Inside a robot's hollow lower arm lie four plug pairs. We reach them through a window in its flat inner face, and need the lid. Distances run along the arm from the shoulder axis, and sideways from its middle.

The window is 60 wide, from 224 to 455, in a face at least 120 wide. Six M4 × 35 screws at ±37 and 225, 330 and 435 enter a 10 mm wall through a gasket. The arm's earth screw stands 6 mm high on the same face, at 212 on the middle, and must lie under the lid with its wire. Two conduit fittings screw into the lid from outside at 275 and 425, on the middle: thread M32 × 1.5, 8 mm long. The plugs are tied to a tray on two M4 posts, which screw into the lid's inside at 312 and 388 with 8 mm studs; the tray must come out with the lid. The conduits tug at their fittings at every move. Dust and splashes. Yearly need: 300.

The tugging conduits and the hanging tray make this a bracket as much as a lid, so it is milled from an aluminium block rather than pressed from sheet. The inside is cut first.

It is 88 × 280 mm and 34 high. A room 18 mm deep inside lets the wires bend from the fittings toward the plugs. The roof above it is 16 mm thick, enough for blind M4 holes 11.4 mm deep, so the posts' threads don't open a leak to the outside.

At each fitting a 44 mm well thins the roof to 8 mm, the length of the M32 thread, and gives the wires a wide mouth. The edge is 14 mm wide along the sides, for the gasket and the screws. Their heads are sunk 6 mm, and the outer edge has a 2 mm chamfer.

CAD program (FreeCAD, mm):

```python
"""Harness cover."""

import math
import FreeCAD as App
import Part
from FreeCAD import Vector


class Bolts:
    """Socket screws on a joint face: the heads bear at grip above it, the threads lie below it."""

    def __init__(self, d, length, grip, points):
        self.d = d
        self.length = length
        self.grip = grip
        self.points = points

    @property
    def thread_depth(self):
        return math.ceil(self.length - self.grip + 2 * PITCH[self.d])

    @property
    def drill_depth(self):
        return self.thread_depth + 2 * PITCH[self.d]


def grid(us, vs):
    return tuple((u, v) for u in us for v in vs)


PITCH = {3: 0.5, 4: 0.7, 5: 0.8, 6: 1, 8: 1.25, 10: 1.5, 12: 1.75}
TAP_DRILL = {3: 2.5, 4: 3.3, 5: 4.2, 6: 5, 8: 6.8, 10: 8.5, 12: 10.2}
CLEARANCE = {3: 3.4, 4: 4.5, 5: 5.5, 6: 6.6, 8: 9, 10: 11, 12: 13.5}
COUNTERBORE = {3: 6.5, 4: 8, 5: 10, 6: 11, 8: 14, 10: 18}
GLAND_THREAD = (32, 1.5)
GLAND_SHANK = 8
DUCT_ROOM = (-30, 30, 200, 455, 20)
DUCT, DUCT_H, DUCT_ROOM_H = (-44, 44, 190, 470, 24), 34, 18  # harness cover
DUCT_BOLTS = Bolts(4, 35, 28, grid((-37, 37), (225, 330, 435)))
INLINE_Z, GLAND_SPAN = 350, 150  # the middle of the tray and of the two conduit fittings, and how far apart the fittings are
GLANDS, GLAND_WELL = grid((0,), (INLINE_Z - GLAND_SPAN / 2, INLINE_Z + GLAND_SPAN / 2)), (44, DUCT_H - GLAND_SHANK)
PLUG_TIE_V = 38
TRAY_POST_STUDS = Bolts(4, 8, 0, grid((0,), (INLINE_Z - PLUG_TIE_V, INLINE_Z + PLUG_TIE_V)))
UP, DOWN = Vector(0, 0, 1), Vector(0, 0, -1)


def prism(oblong, length):
    """Extrudes an oblong (u0, u1, v0, v1, corner radius) from the XY plane."""
    u0, u1, v0, v1, r = oblong
    box = Part.makeBox(u1 - u0, v1 - v0, length, Vector(u0, v0, 0))
    corners = [e for e in box.Edges if abs(e.Vertexes[0].Z - e.Vertexes[1].Z) > length / 2]
    return box.makeFillet(r, corners)


def drilled(shape, z, points, d, depth, direction=DOWN):
    for x, y in points:
        shape = shape.cut(Part.makeCylinder(d / 2, depth, Vector(x, y, z), direction))
    return shape


def tapped(shape, z, bolts, direction=DOWN):
    """The blind threads of a screw pattern."""
    shape = drilled(shape, z, bolts.points, bolts.d, bolts.thread_depth, direction)
    return drilled(shape, z, bolts.points, TAP_DRILL[bolts.d], bolts.drill_depth, direction)


def cleared(shape, bolts, sunk):
    """The clearance holes of a screw pattern, with counterbores of that depth."""
    shape = drilled(shape, bolts.grip, bolts.points, CLEARANCE[bolts.d], bolts.grip)
    return drilled(shape, bolts.grip + sunk, bolts.points, COUNTERBORE[bolts.d], sunk)


cover = prism(DUCT, DUCT_H)
cover = cover.makeChamfer(2, [e for e in cover.Edges if e.CenterOfMass.z > DUCT_H - 0.01])
cover = cover.cut(prism(DUCT_ROOM, DUCT_ROOM_H))
cover = drilled(cover, GLAND_WELL[1], GLANDS, *GLAND_WELL)
cover = drilled(cover, DUCT_H, GLANDS, GLAND_THREAD[0], GLAND_SHANK)
cover = tapped(cover, DUCT_ROOM_H, TRAY_POST_STUDS, UP)
cover = cleared(cover, DUCT_BOLTS, DUCT_H - DUCT_BOLTS.grip)

result = cover.removeSplitter()
Part.show(result)
```
